An omni wheel, 100 mm across, rolls forward as a whole and slides sideways on small free rollers. This is the soft part of one such roller. Eight sit in a row, 45° apart, with their axes 40.5 mm from the wheel's centre and square to its axle; a second row is turned by 22.5°, so the floor passes from one row to the other. Each roller is fixed on a nylon core that turns on a steel pin. The core is 21.4 mm long, 8 mm thick in the middle and 7.6 at its ends. The pocket is 22 mm long, its floor lies 10.2 mm from the roller's axis, and the other row's spokes pass 10.5 mm from it. One roller may carry 60 N on hard classroom floors. Volume: 3,200 a year.

The wheel should roll like a round one, so the roller's barrel follows the wheel's own 50 mm radius: 19 mm thick in the middle and 16.8 at the ends. It is 21 mm long. With 0.7 mm chamfers, each roller touches over 22.6° of the wheel, so two staggered rows cover 45.2° of every 45°. A shorter one would leave a gap that is felt as a bump.

Natural rubber grips a hard floor, and at 3,200 a year a mould is worth having. The rubber is cured straight onto the nylon core. The core is thicker in its middle, so the rubber can't creep off either end.

The length leaves 0.5 mm at each end of the pocket, the radius leaves 0.7 mm to its floor, and the other row's spokes clear by 1 mm. The core stands 0.2 mm out at both ends, so nylon and not rubber rubs on the pocket's walls.

CAD program (CadQuery, mm):

```python
"""Roller."""

import math
import cadquery as cq

WHEEL_R = 50
ROLLER_R = 9.5
ROLLER_LONG = 21
ROLLER_AT = WHEEL_R - ROLLER_R
SIDE = "XZ"


def spun(points):
    """Revolves a profile of (radius, z) about Z."""
    return cq.Workplane(SIDE).polyline(points).close().revolve(360, (0, 0, 0), (0, 1, 0))


def roller_core_form():
    half = ROLLER_LONG / 2 + 0.2
    return spun([(0, -half), (3.8, -half), (4, 0), (3.8, half), (0, half)])


half = ROLLER_LONG / 2
end_r = math.sqrt(WHEEL_R**2 - half**2) - ROLLER_AT
result = (
    cq.Workplane(SIDE)
    .moveTo(end_r, -half)
    .threePointArc((ROLLER_R, 0), (end_r, half))
    .lineTo(0, half)
    .lineTo(0, -half)
    .close()
    .revolve(360, (0, 0, 0), (0, 1, 0))
    .faces("|Z")
    .edges()
    .chamfer(0.7)
    .cut(roller_core_form())
)
```
